- Task: carry the cord drum of a small hoist and turn it from a worm wheel.
- Datum: front face of the front plate; distances run backward along the axis, in mm.
- It turns in two plastic flanged bushes, 9 mm long, with 8.1 mm bores. Their outer faces are at -2 and 84.
- Drum, outside the front plate: 8 mm bore, from -23 to -2.2, cross-pinned at -19.5 with a 3 mm spring pin. The cord pulls at -10.
- Worm wheel, between the plates: 8 mm bore, cross-pinned at 49 with a 3 mm spring pin. The worm pushes on its teeth at 41, across the shaft, with 100 N if the motor stalls.
- The cord pulls 14 N in use and up to 109 N if the motor stalls; stall torque is 1.4 N m. Speed is 2 rev/s.
- The shaft goes in from behind the front plate before the drum is fitted, and must then be held endwise.
- 300 a year, indoors.

Both bores and both bushes take 8 mm, so bright bar of that size serves without turning its length. Free-cutting steel suits the short lathe work and the cross holes; zinc keeps off rust.

Strength is ample. At stall, 109 N acts 12.5 mm from the middle of the front bush: 1.36 N m on 50 mm³ is 27 MPa. The cross hole at 49 bears more. The middle of the rear bush, 30.5 mm behind it, holds up to 50 N from the worm and 18 N from the cord: 2.07 N m on the 18 mm³ that the hole leaves is 115 MPa. With 20 MPa of shear from the torque, that makes 120 MPa; the bar yields at about 400 MPa.

- The front end is flush with the drum at -23.
- Two 3 mm cross holes, at -19.5 and 49, are drilled in one jig, so their spacing is fixed.
- End play is held between the drum, at the front bush, and an E-clip behind the rear bush. The clip's groove is 6 mm across and starts at 84.2, which leaves 0.2 mm there.
- The groove lies beyond the rear bush, where neither torque nor bending passes.
- The shaft ends at 86.7. Chamfers of 0.4 to 0.5 mm lead it into bushes and bores.

CAD program (OpenSCAD, mm):

```openscad
// Winch shaft. z runs backward along the axis from the cord; the front plate's front face, the datum, is at z = 10.

$fn = 96;

SHAFT_D = 8;
SPRING_PIN = 3;
BUSH_FLANGE = 2;
END_PLAY = 0.2;
GEAR_PIN = 8;
CAR_FRONT = 10;
CAR_REAR = 92;
CAR_MID = (CAR_FRONT + CAR_REAR) / 2;
DRUM_PIN_Y = -9.5;

// The end of a pin with a DIN 6799 groove that begins at z.
function clip_end(d, groove, z, chamfer = 0.4) = [
    [d / 2, z],
    [groove / 2, z],
    [groove / 2, z + 0.8],
    [d / 2, z + 0.8],
    [d / 2, z + 2.5 - chamfer],
    [d / 2 - chamfer, z + 2.5],
    [0, z + 2.5]
];

WINCH_PINS = [DRUM_PIN_Y, CAR_MID + GEAR_PIN];
WINCH_CLIP = CAR_REAR + BUSH_FLANGE + END_PLAY;
DRUM_FRONT = -13;
FRONT_CHAMFER = 0.5;

module cross_holes(places) {
    for (z = places)
        translate([0, 0, z])
            rotate([90, 0, 0])
                cylinder(d = SPRING_PIN, h = 40, center = true);
}

module shaft() {
    difference() {
        rotate_extrude()
            polygon(concat(
                [
                    [0, DRUM_FRONT],
                    [SHAFT_D / 2 - FRONT_CHAMFER, DRUM_FRONT],
                    [SHAFT_D / 2, DRUM_FRONT + FRONT_CHAMFER]
                ],
                clip_end(SHAFT_D, 6, WINCH_CLIP)
            ));
        cross_holes(WINCH_PINS);
    }
}

shaft();
```
